Design the housing of a small two-jaw air gripper, 500 a year, for dry indoor use at 6.5 bar with 50 N down on each jaw. From the base centre (X right, Y back, Z up) it takes a 12 mm piston, a 9 × 5 mm rod bush from Z 23.8, a rod seal above it in an 8 mm gland, an 8 mm sliding screw head near Z 47 with a 10.3 mm thick drive head under it, 10.4 mm wide jaws on 5 mm journals at X ±12.5, Z 43, whose pins have a 7 mm head in front and an M3 stud behind, and 3 mm stop pins at X ±16.25, Z 35.6. It also holds an end cap and a gland plate by 5 mm lugs at X ±8.75 with M3 screws at Z 5.3 and 29.4, M7 × 0.5 port inserts on the right at Y 1.8, Z 9.5 and 23, two 4 mm switches in the back, and 5 mm sleeves round M3 screws at X ±16.25: at Z 17 behind, and at Y ∓5 below.

Cylinder, guides and hinges must line up, so I make them in one block of 7075-T6, 42 × 18 × 48 mm. It is milled with the cylinder last; the bore is then honed, hard anodised and polished.

A 10.5 mm slot leaves two cheeks 3.75 mm thick, which carry each journal and stop pin at both ends. A bridge 10.2 mm long and 2.4 mm thick joins them and holds the 8 mm guide.

Below the 12 mm bore the seat widens to 13 mm. The lower air passage opens there, so the piston's seal passes it untouched. The rod seal's gland opens upward, and the seal can be changed with the bush in place.

The switch slots come within 1.7 mm of the cap's seat. At 6.5 bar the stress there is 0.65 × 6.5 / 1.7 = 2.5 MPa. The stop pin holes are drilled from the back and end 0.8 mm short of the front.

The part in CadQuery (millimetres):

```python
"""Body."""

import math
import cadquery as cq

M3 = (3, 0.5)
M7_FINE = (7, 0.5)
M3_CLEARANCE = 3.4
TAP_RUN_OUT = 2  # pitches that a blind hole is drilled past its thread
DRILL_POINT = 140
LEAD = 0.3  # lead-in chamfer
BREAK = 0.2  # small edge break
RUNNING_PLAY = 0.03  # added to the stop pins' holes
BODY_W, BODY_T, BODY_H = 42, 18, 48
TOP_CORNER, FOOT_CORNER, BODY_EDGE = 4, 0.8, 0.5
SLOT_W, SLOT_FLOOR = 10.5, 32.3
SLOT_R = 2.7  # corners that the cutter leaves under the bridge
BRIDGE_L, GUIDE_D = 10.2, 8  # the bridge's H7 bore guides the head screw, in line with the rod seal's gland of the same size
BRIDGE_T = 2.4
PIVOT_X, PIVOT_Z = 12.5, 43
SCREW_X, SCREW_ROWS = 8.75, (5.3, 29.4)  # the lower pair holds the end cap, the upper pair the gland plate
SCREW_CBORE, SCREW_CBORE_DEPTH = 6.2, 3.3
SCREW_HOLE_DEPTH = 12  # past the lugs and the screws' tips
MOUNT_X, MOUNT_Z = 16.25, 17  # two ISO 4762 M3 screws hold the gripper
MOUNT_CBORE, MOUNT_CBORE_DEPTH = 6.5, 6
BASE_Y, BASE_THREAD_L = 5, 6  # two M3 threads on a diagonal of the base
SLEEVE_D, SLEEVE_DEPTH = 5, 2.5  # H7 seats for the host's 5 h6 centring sleeves, two in the back and two in the base
SWITCH_X, SWITCH_Y, SWITCH_L = 8, 6.6, 30  # two C-slots in the back, for an "open" and a "gripped" switch
SWITCH_D, SWITCH_MOUTH = 4.25, 3  # standard C-slot: a 4 mm round magnetic switch clamps itself in it, below the face
PORT_Y, PORT_ROWS = 1.8, (9.5, 23)  # the lower port opens, the upper one closes
PORT_THREAD_L, PASSAGE_D = 7.6, 1.5
PASSAGE_RISE = 2  # the lower passage lies above its port's axis and clears the cap's seal
MOUTH_D, MOUTH_DEPTH = 13.6, 7.8  # wider than the cap's seal
CAP_SEAT_D, CAP_SEAT_TOP = 13, 12.5  # wider than the piston's seal, which so passes the lower passage without touching it
BORE_D, BORE_ROOF = 12, 23.8  # honed before coating, polished to H7 and Ra 0.3 after it
BORE_LEAD_L, SEAL_LEAD_ANGLE = 0.5, 30
BUSH_D, BUSH_L = 9, 5  # seat H7; the bush is sold oversize, r6
GLAND_LEAD_L = 0.5
GLAND_LEAD_ANGLE = 14
ROD_D = 5
JAW_TIP = 23
SEAT_IN = -3.5
SEAT_T = 5.5
SEAT_L = 13
LEDGE = 0.8
HUB_R, HEEL_R, SHOULDER_ANGLE = 4.7, 3, 25
OPEN_ANGLE = 15
DOWEL_D = 3
DOWEL_HOLE = DOWEL_D + RUNNING_PLAY  # reamed to a slip fit, which leaves no hoop stress in the aluminium
STOP_HOLE_DEPTH = 17.2
PIVOT_HEAD_D = 7
LUG_D, LUG_PLAY, LUG_BLEND = 5, 0.1, 2.1
PLATE_LUG_ROOM = 0.3
PORT_CSK = 7.2


def sin(degrees):
    return math.sin(math.radians(degrees))


def cos(degrees):
    return math.cos(math.radians(degrees))


def tan(degrees):
    return math.tan(math.radians(degrees))


STEP_Z = JAW_TIP - SEAT_L
SEAT_OUT = SEAT_IN + SEAT_T
SHOULDER_X = SEAT_OUT + LEDGE
SHOULDER_REACH = SHOULDER_X * cos(SHOULDER_ANGLE) + STEP_Z * sin(SHOULDER_ANGLE)
HEEL_Z = HEEL_R - HUB_R
HEEL_X = (SHOULDER_REACH - HEEL_R - HEEL_Z * sin(SHOULDER_ANGLE)) / cos(SHOULDER_ANGLE)
OPEN_HEEL_X = HEEL_X * cos(OPEN_ANGLE) + HEEL_Z * sin(OPEN_ANGLE)
OPEN_HEEL_Z = HEEL_Z * cos(OPEN_ANGLE) - HEEL_X * sin(OPEN_ANGLE)
STOP_Z = PIVOT_Z + OPEN_HEEL_Z - math.sqrt((HEEL_R + DOWEL_D / 2) ** 2 - (PIVOT_X + OPEN_HEEL_X - MOUNT_X) ** 2)
BUSH_TOP = BORE_ROOF + BUSH_L
PLATE_SCREW_Z = SCREW_ROWS[1] - SLOT_FLOOR
PLATE_LUG_L = LUG_D / 2 - PLATE_SCREW_Z
SIDES = (1, -1)
PIVOTS = [(side * PIVOT_X, PIVOT_Z) for side in SIDES]
SCREWS = [(side * SCREW_X, z) for z in SCREW_ROWS for side in SIDES]
LUGS = [(side * SCREW_X, 0) for side in SIDES]
MOUNTS = [(side * MOUNT_X, MOUNT_Z) for side in SIDES]
STOPS = [(side * MOUNT_X, STOP_Z) for side in SIDES]
SWITCHES = [(side * SWITCH_X, SWITCH_Y) for side in SIDES]
PORTS = [(PORT_Y, z) for z in PORT_ROWS]
PASSAGES = [(PORT_Y, PORT_ROWS[0] + PASSAGE_RISE), PORTS[1]]
BASE_THREADS = [(side * MOUNT_X, side * BASE_Y) for side in SIDES]  # as seen from below
FRONT = cq.Workplane("XZ", origin=(0, -BODY_T / 2, 0))
BACK = cq.Workplane(cq.Plane(origin=(0, BODY_T / 2, 0), xDir=(-1, 0, 0), normal=(0, 1, 0)))
RIGHT = cq.Workplane("YZ", origin=(BODY_W / 2, 0, 0))
BASE = cq.Workplane(cq.Plane(origin=(0, 0, 0), xDir=(-1, 0, 0), normal=(0, 0, -1)))


def tap_drill(thread):
    return thread[0] - thread[1]


def drilled_depth(thread, length):
    return length + TAP_RUN_OUT * thread[1]


def drill(diameter, depth):
    """The room of a drilled hole, down from the origin, with the cone at its bottom."""
    radius = diameter / 2
    tip = depth + radius / tan(DRILL_POINT / 2)
    return cq.Workplane("XZ").polyline([(0, 0), (radius, 0), (radius, -depth), (0, -tip)]).close().revolve().val()


def lug_pocket(diameter, depth, play=0):
    """A round with a lug to each side, in line with the face screws; with play, the pocket for it."""
    width = LUG_D + play
    return (
        cq.Workplane("XY")
        .slot2D(2 * SCREW_X + width, width)
        .extrude(depth)
        .union(cq.Workplane("XY").circle(diameter / 2).extrude(depth))
        .edges("|Z")
        .filter(lambda edge: abs(edge.Center().x) < diameter / 2 and abs(edge.Center().y) > LEAD)
        .fillet(LUG_BLEND)
    )


body = (
    cq.Workplane("XY")
    .box(BODY_W, BODY_T, BODY_H, centered=(True, True, False))
    .edges("|Y and >Z")
    .chamfer(TOP_CORNER)
    .edges("|Y and <Z")
    .chamfer(FOOT_CORNER)
    .faces("<Y or >Y")
    .edges()
    .chamfer(BODY_EDGE)
)

# Jaw slots, open to the top and to the sides, with a lead-in round their side mouths
body = body.cut(
    cq.Workplane("XY", origin=(0, 0, SLOT_FLOOR))
    .rarray(BRIDGE_L + BODY_W, 1, 2, 1)
    .rect(BODY_W, SLOT_W)
    .extrude(BODY_H)
    .edges("|Z")
    .fillet(SLOT_R)
)
for side in SIDES:
    body = body.cut(
        cq.Workplane("YZ", origin=(side * BRIDGE_L / 2, 0, SLOT_FLOOR + BODY_H / 2))
        .rect(SLOT_W, BODY_H)
        .extrude(side * BODY_W / 2)
        .edges("|X")
        .fillet(SLOT_R)
    )
body = (
    body.edges()
    .filter(lambda edge: abs(edge.Center().x) > BODY_W / 2 - TOP_CORNER)
    .filter(lambda edge: abs(edge.Center().y) < SLOT_W / 2 + LEAD and edge.Center().z > SLOT_FLOOR - LEAD)
    .chamfer(LEAD)
)

# Room for the drive head under the bridge
room_h = BODY_H - BRIDGE_T - SLOT_FLOOR
body = body.cut(
    cq.Workplane("YZ", origin=(0, 0, SLOT_FLOOR + room_h / 2))
    .rect(SLOT_W, room_h)
    .extrude(BRIDGE_L / 2, both=True)
    .edges("|X")
    .fillet(SLOT_R)
)

# Pockets for the end cap and for the gland plate's lugs
body = (
    body.cut(lug_pocket(MOUTH_D, MOUTH_DEPTH, LUG_PLAY))
    .faces("<Z")
    .edges(cq.selectors.BoxSelector((-BODY_W / 3, -MOUTH_D / 2, -1), (BODY_W / 3, MOUTH_D / 2, 1)))
    .chamfer(LEAD)
)
body = (
    body.copyWorkplane(cq.Workplane("XY", origin=(0, 0, SLOT_FLOOR)))
    .pushPoints(LUGS)
    .cskHole(LUG_D + LUG_PLAY, LUG_D + LUG_PLAY + 2 * LEAD, 90, PLATE_LUG_L + PLATE_LUG_ROOM)
)

# Cap seat, bore, bush seat, rod seal gland and the guide in the bridge, all on one axis
cap_lead_l, bore_lead = (MOUTH_D - CAP_SEAT_D) / 2 / tan(SEAL_LEAD_ANGLE), BORE_LEAD_L * tan(SEAL_LEAD_ANGLE)
funnel, funnel_l = GUIDE_D / 2 + LEAD, LEAD / tan(GLAND_LEAD_ANGLE)
body = body.cut(
    cq.Workplane("XZ")
    .polyline([
        (0, MOUTH_DEPTH), (MOUTH_D / 2, MOUTH_DEPTH), (CAP_SEAT_D / 2, MOUTH_DEPTH + cap_lead_l), (CAP_SEAT_D / 2, CAP_SEAT_TOP),
        (BORE_D / 2 + bore_lead, CAP_SEAT_TOP), (BORE_D / 2, CAP_SEAT_TOP + BORE_LEAD_L), (BORE_D / 2, BORE_ROOF),
        (BUSH_D / 2 + LEAD, BORE_ROOF), (BUSH_D / 2, BORE_ROOF + LEAD), (BUSH_D / 2, BUSH_TOP), (GUIDE_D / 2, BUSH_TOP),
        (GUIDE_D / 2, SLOT_FLOOR - GLAND_LEAD_L), (funnel, SLOT_FLOOR - GLAND_LEAD_L + funnel_l),
        (0, SLOT_FLOOR - GLAND_LEAD_L + funnel_l),
    ])
    .close()
    .revolve()
)
body = (
    body.copyWorkplane(cq.Workplane("XY", origin=(0, 0, BODY_H)))
    .pushPoints([(0, 0)])
    .cskHole(GUIDE_D, GUIDE_D + 2 * BREAK, 90, BRIDGE_T + SLOT_R)
)

# Pivot seats, face screws and mounting holes
screw_drill = drill(M3_CLEARANCE, SCREW_HOLE_DEPTH)
body = (
    body.copyWorkplane(FRONT)
    .pushPoints(PIVOTS)
    .cskHole(PIVOT_HEAD_D, PIVOT_HEAD_D + 2 * LEAD, 90, BODY_T / 2)
    .pushPoints(SCREWS)
    .cskHole(SCREW_CBORE, SCREW_CBORE + 2 * LEAD, 90, SCREW_CBORE_DEPTH)
    .pushPoints(SCREWS)
    .cutEach(lambda loc: screw_drill.moved(loc), True)
    .pushPoints(MOUNTS)
    .cskHole(MOUNT_CBORE, MOUNT_CBORE + 2 * LEAD, 90, MOUNT_CBORE_DEPTH)
    .pushPoints(MOUNTS)
    .hole(M3_CLEARANCE)
)

# Pivot threads, stop pin holes and centring seats in the back
body = (
    body.copyWorkplane(BACK)
    .pushPoints(PIVOTS)
    .hole(M3[0], BODY_T / 2)
    .pushPoints(STOPS)
    .cskHole(DOWEL_HOLE, DOWEL_HOLE + 2 * LEAD, 90, STOP_HOLE_DEPTH)
    .pushPoints(MOUNTS)
    .cskHole(SLEEVE_D, SLEEVE_D + 2 * LEAD, 90, SLEEVE_DEPTH)
)

# C-slots for the switches, open to the base
switch_drill = drill(SWITCH_D, SWITCH_L)
body = (
    body.copyWorkplane(BASE)
    .pushPoints(SWITCHES)
    .cutEach(lambda loc: switch_drill.moved(loc), True)
    .copyWorkplane(BACK)
    .rarray(2 * SWITCH_X, 1, 2, 1)
    .slot2D(2 * SWITCH_L, SWITCH_MOUTH, 90)
    .cutBlind(SWITCH_Y - BODY_T / 2)
)

# Flat-bottomed port threads, and passages to the bore
body = (
    body.copyWorkplane(RIGHT)
    .pushPoints(PORTS)
    .cskHole(M7_FINE[0], PORT_CSK, 90, PORT_THREAD_L)
    .pushPoints(PORTS)
    .hole(tap_drill(M7_FINE), drilled_depth(M7_FINE, PORT_THREAD_L))
    .pushPoints(PASSAGES)
    .hole(PASSAGE_D, BODY_W / 2 - ROD_D)
)

# Base threads in their centring seats
base_thread_end = SLEEVE_DEPTH + BASE_THREAD_L
base_drill = drill(tap_drill(M3), drilled_depth(M3, base_thread_end))
body = (
    body.copyWorkplane(BASE)
    .pushPoints(BASE_THREADS)
    .cskHole(SLEEVE_D, SLEEVE_D + 2 * LEAD, 90, SLEEVE_DEPTH)
    .pushPoints(BASE_THREADS)
    .hole(M3[0], base_thread_end)
    .pushPoints(BASE_THREADS)
    .cutEach(lambda loc: base_drill.moved(loc), True)
)

result = body
```
